This is the front plate of a bushing that hangs in a slotted cabinet stand. Datum: the body bolt's axis at the plate's front face; "up" is towards the slot's mouth.

- The body bears on a 36 mm seat, held by an M8 bolt and two 8 mm pins, 12 mm above and below the axis. Its 76 mm collar clears the plate by 0.5 mm.
- Behind the plate a stainless bar, 28 mm wide and 4.76 mm thick, runs from 20 mm below to 46 mm above, its upper end forked.
- An M8 clamp screw crosses its nut's seat 55 mm up and 4.5 mm forward of the plate, its front end leaning 9° upwards. It pushes forward with 1.2 kN; a hung cable tips the seat with 21 N m.
- A ground terminal, 18 × 8.7 mm, stands 20 mm to the screw's right.
- The stand's lips slide in behind its lower edge.

Keep it light. Vaults are damp.

The screw needs a raised, leaning shelf, and the step up to it is the weak place. In 2.5 mm sheet, 61 mm wide, a plain step that starts just outside the collar would carry 1,200 × 15.4 = 18.5 N m on 63.5 mm³. That is 291 MPa, well over the 205 MPa yield of 304.

Still thicker sheet would cure it but adds more weight. I press two darts into the step instead, 25 mm apart. Their floors run on at plate level to 46.5 mm above the axis, so the forked bar can be welded to them close to the load. The dart tips remain the weak spot: in 1.9 mm sheet I estimate first yield near 1.1 kN, 0.1 kN short of the screw's push. So the sheet is 2.5 mm, which costs about 25 g: a darted step gains strength at least in proportion to its thickness, so first yield rises to 1.1 × 2.5 / 1.9 = 1.4 kN or more, which the test must confirm.

The blank is laser cut, and one press stroke forms step, darts and shelf, with no inside bend tighter than 1.9 mm. That is three quarters of the sheet's thickness, and annealed 304 takes half; bends of 2.5 mm would overlap on the darts' flanks, as the nut's seat is only 4.5 mm forward. It is then trimmed and pierced. The 8.1 mm pin holes are drilled after welding, together with the bar's. The lower edge is ground to a 20° bevel that guides the lips in.

The model, in CadQuery:

```python
"""Bracket. Origin: the bolt's axis at the plate's back face, 2.5 behind the datum; -Y is up, +Z forward."""

from math import cos, radians, sin, tan
import cadquery as cq

SHEET, BEND_R = 2.5, 1.9  # larger bends would overlap on the darts' flanks
BRACKET_W, TAIL_L, CORNER_R = 61, 28, 5
STEP_AT, STEP_ANGLE, STEP_FLAT = 38.5, 65, 2.55
SHELF_L, LEAN = 18.05, 9
EYEBOLT_AT = 9.05
DART_PITCH, DART_R, DART_FLANK = 25, 3, 20
DART_AT, DART_RAMP = 47.5, 55  # where its keel leaves the plate, and how steeply
EYEBOLT_HOLE, BOLT_HOLE, PIN_HOLE, PIN_PITCH = 9, 9, 8.1, 24
FORM_W, FORM_L, FORM_H = 80, 150, 20  # the blocks of its press tool
LEAD_LAND = 0.5
TAIL_LEAD = 20
PINS = [(0, -PIN_PITCH / 2), (0, PIN_PITCH / 2)]  # pass torque from the body to the bar
X_AXIS = (1, 0, 0)
STEP = cq.Location((0, -STEP_AT, SHEET + BEND_R), X_AXIS, -STEP_ANGLE) * cq.Location((0, 0, -BEND_R))
SHELF = (
    STEP
    * cq.Location((0, -STEP_FLAT, -SHEET - BEND_R), X_AXIS, STEP_ANGLE + LEAN)
    * cq.Location((0, 0, SHEET + BEND_R))
)


def bracket_form():
    """A block whose top is the bracket's upper face, with a margin: plate, step, darts and shelf."""
    plan = cq.Workplane("XY", origin=(0, 0, SHEET)).rect(FORM_W, FORM_L)
    step, shelf = cq.Plane(STEP), cq.Plane(SHELF)
    inner = lambda edge: abs(edge.Center().x) < FORM_W / 2 - 1 and abs(edge.Center().y) < FORM_L / 2 - 1

    flank = radians(DART_FLANK)
    mouth = FORM_H * tan(flank)
    top = FORM_H + DART_R - DART_R / sin(flank)
    round_x, round_y = DART_R * cos(flank), DART_R - DART_R * sin(flank)
    dart = (
        cq.Workplane(cq.Plane(cq.Location((0, -DART_AT, SHEET), X_AXIS, 90 - DART_RAMP)))
        .moveTo(-round_x, round_y)
        .threePointArc((0, 0), (round_x, round_y))
        .lineTo(mouth, top)
        .lineTo(-mouth, top)
        .close()
        .extrude(FORM_H, both=True)
    )

    form = (
        plan.extrude(FORM_H)
        .cut(cq.Workplane(step).rect(2 * FORM_L, 2 * FORM_L).extrude(FORM_L))
        .cut(cq.Workplane(shelf).rect(2 * FORM_L, 2 * FORM_L).extrude(FORM_L))
        .cut(dart.translate((-DART_PITCH / 2, 0, 0)))
        .cut(dart.translate((DART_PITCH / 2, 0, 0)))
    )
    form = (
        form.faces(cq.selectors.ParallelDirSelector(step.zDir))
        .edges("not |X")
        .filter(inner)
        .fillet(DART_R + SHEET)
    )
    form = form.union(cq.Workplane("XY", origin=(0, 0, SHEET)).rect(FORM_W, FORM_L).extrude(-FORM_H))
    form = (
        form.faces(cq.selectors.ParallelDirSelector(shelf.zDir))
        .edges()
        .filter(inner)
        .fillet(BEND_R + SHEET)
    )
    return form.faces("|Z").edges().filter(inner).fillet(BEND_R)


def formed_sheet():
    """The bracket before it is trimmed and pierced."""
    upper = bracket_form().faces().filter(lambda face: face.normalAt().z > 0.1).vals()
    sheet = cq.Face.thicken(cq.Shell.makeShell(upper), -SHEET)
    return cq.Workplane(obj=cq.Solid.makeSolid(sheet.Shells()[0]))


front = (SHELF * cq.Location((0, -SHELF_L, -SHEET / 2))).toTuple()[0][1]
outline = (
    cq.Workplane("XY", origin=(0, (TAIL_L + front) / 2, 0))
    .rect(BRACKET_W, TAIL_L - front)
    .extrude(FORM_H, both=True)
    .edges("|Z")
    .fillet(CORNER_R)
)
tail_lead = (
    cq.Workplane(cq.Plane(cq.Location((0, TAIL_L, SHEET - LEAD_LAND), X_AXIS, TAIL_LEAD)))
    .rect(FORM_W, FORM_L)
    .extrude(-FORM_H)
)
bolt_hole = cq.Workplane("XY").circle(BOLT_HOLE / 2).extrude(FORM_H, both=True)
pin_holes = cq.Workplane("XY").pushPoints(PINS).circle(PIN_HOLE / 2).extrude(FORM_H, both=True)
eyebolt_hole = (
    cq.Workplane(cq.Plane(SHELF * cq.Location((0, -EYEBOLT_AT, 0))))
    .circle(EYEBOLT_HOLE / 2)
    .extrude(FORM_H, both=True)
)

result = (
    formed_sheet()
    .intersect(outline)
    .cut(tail_lead)
    .cut(bolt_hole)
    .cut(pin_holes)
    .cut(eyebolt_hole)
)
```
